The outermost sheet of a telescopic way cover takes hot chips, coolant and a 100 N heap on its slope. Its visible faces are set by the lathe's guard: 65 mm upright, 358 mm at 30 degrees, 71 mm upright, 116 mm level and 27 mm turned up; its rear edge is welded to a 4 mm flange, and the next box lies 4 mm inside it, face to face, slides 270 mm from a closed lead of 27 mm and must stay overlapped by at least 45 mm. Under that box's lower edge runs a brass slider in a stop pack 31 mm wide, centred 20 mm in from the upright's outer face, with two M4 screws 15 mm behind the front edge and 14 and 26 mm in; 60 shells are made a year.

Slide, lead and overlap need at least 270 + 27 + 45 = 342 mm of depth. I take 350 mm, which leaves 53 mm of overlap.

Stainless 304 resists the coolant. At 1.5 mm, a 100 N line load on a slope that spans alone between its bends gives 100 × 358 / 4 / (350 × 1.5² / 6) = 68 MPa. The same thickness leaves 2.5 mm to the next box for wipers and pads.

The blank is laser cut and folded five times on a press brake, from the edges inward, at one inside radius of 1.5 mm. The first fold is a 36 mm return under the next box, wide enough for the stop pack, which ends at 35.5 mm. It has two 4.5 mm screw holes.

The four other bends are slit 10 mm in from the front edge, and the turned-up edge stops 10 mm short of it. Free corners are rounded to 2 mm.

The model, in OpenSCAD:

```openscad
// Shell 1.

$fn = 96;

DEPTH = 350;
STAGGER = 27;  // from box to box, along the travel when closed
SLIDE = 270;  // of each box on the next
SHEET = 1.5;
SLOPE = 30;
APRON = 65;
DECK = 358;
RISER = 71;
ROOF = 116;
UPSTAND = 27;
SLIT = 10;  // the bends are slit this far from the front edge
RETURN = 36;  // width of the under-return
BEND_R = 1.5;  // inside radius
EDGE_R = 2;  // on corners that a hand meets
RISER_Y = DECK * cos(SLOPE);
ROOF_Z = DECK * sin(SLOPE) + RISER;
UPSTAND_Y = RISER_Y + ROOF;
WALL_T = 4;
SLIDER_AT = 20;
SLIDER_PITCH = 12;
SLIDER_L = 40;  // front sliders
SLIDER_SCREW_X = 12;
BUFFER_L = 10;
SLIDER_X = STAGGER + SLIDE - WALL_T + BUFFER_L + SLIDER_L / 2;
M4_CLEARANCE = 4.5;
eps = 0.01;

function at_y(y, above) = [y, y * tan(SLOPE) + above / cos(SLOPE)];

// Middle of the sheet, in section: under-return, apron, deck, riser, roof, upstand
near = SHEET / 2;
line = [
    [RETURN, near - APRON],
    [near, near - APRON],
    at_y(near, -near),
    at_y(RISER_Y + near, -near),
    [RISER_Y + near, ROOF_Z - near],
    [UPSTAND_Y + near, ROOF_Z - near],
    [UPSTAND_Y + near, ROOF_Z + UPSTAND]
];

function unit(v) = v / norm(v);
function left(v) = [-v[1], v[0]];

// Arc around corner b, at a distance to the left of the line
function bend(a, b, c, distance, radius) =
    let (
        u = unit(b - a),
        v = unit(c - b),
        turn = atan2(u[0] * v[1] - u[1] * v[0], u * v),
        side = sign(turn),
        heading = atan2(u[1], u[0]),
        centre = b - u * radius * tan(abs(turn) / 2) + side * radius * left(u),
        steps = ceil(abs(turn) * $fn / 360)
    )
    [for (i = [0:steps])
        let (angle = heading + turn * i / steps)
        centre + (distance - side * radius) * [-sin(angle), cos(angle)]];

// The whole line with its bends, at a distance to its left
function beside(line, distance, radius) =
    let (last = len(line) - 1)
    concat(
        [line[0] + distance * left(unit(line[1] - line[0]))],
        [for (i = [1:last - 1])
            each bend(line[i - 1], line[i], line[i + 1], distance, radius)],
        [line[last] + distance * left(unit(line[last] - line[last - 1]))]
    );

module bent_section(line, thickness) {
    radius = BEND_R + thickness / 2;
    right_side = beside(line, -thickness / 2, radius);
    polygon(concat(
        beside(line, thickness / 2, radius),
        [for (i = [len(right_side) - 1:-1:0]) right_side[i]]
    ));
}

// A kite that covers the shell's bend at corner b, from tangent to tangent
module bend_zone(a, b, c) {
    back = unit(a - b);
    on = unit(c - b);
    half = acos(back * on) / 2;
    radius = BEND_R + SHEET / 2;
    centre = b + unit(back + on) * radius / sin(half);
    rim = [for (side = [back, [0, 0], on]) b + side * radius / tan(half)];
    polygon(concat([centre], [for (p = rim) 2 * p - centre]));
}

// Rounds a sheet corner that lies at the origin, with the sheet towards -x and -y
module corner_cutter() {
    linear_extrude(2 * SHEET, center = true)
        difference() {
            translate([-EDGE_R, -EDGE_R]) square(EDGE_R + eps);
            translate([-EDGE_R, -EDGE_R]) circle(EDGE_R);
        }
}

difference() {
    rotate([90, 0, 90])
        linear_extrude(DEPTH) bent_section(line, SHEET);

    // slits at the bends
    for (i = [2:5])
        translate([DEPTH - SLIT, 0, 0])
            rotate([90, 0, 90])
                linear_extrude(SLIT + eps)
                    bend_zone(line[i - 1], line[i], line[i + 1]);

    // screws of the front slider, in the under-return
    for (y = [-SLIDER_PITCH / 2, SLIDER_PITCH / 2])
        translate([SLIDER_X + SLIDER_SCREW_X, SLIDER_AT + y, line[0][1]])
            cylinder(d = M4_CLEARANCE, h = 2 * SHEET, center = true);

    // the upstand ends short of the front edge
    translate([DEPTH - SLIT, UPSTAND_Y - eps, ROOF_Z])
        cube([SLIT + eps, SHEET + 2 * eps, UPSTAND + eps]);

    // rounded front corners of the under-return and the upstand
    translate([DEPTH, line[0][0], line[0][1]])
        corner_cutter();
    translate([DEPTH - SLIT, line[6][0], line[6][1]])
        rotate([90, 0, 0]) corner_cutter();
}
```
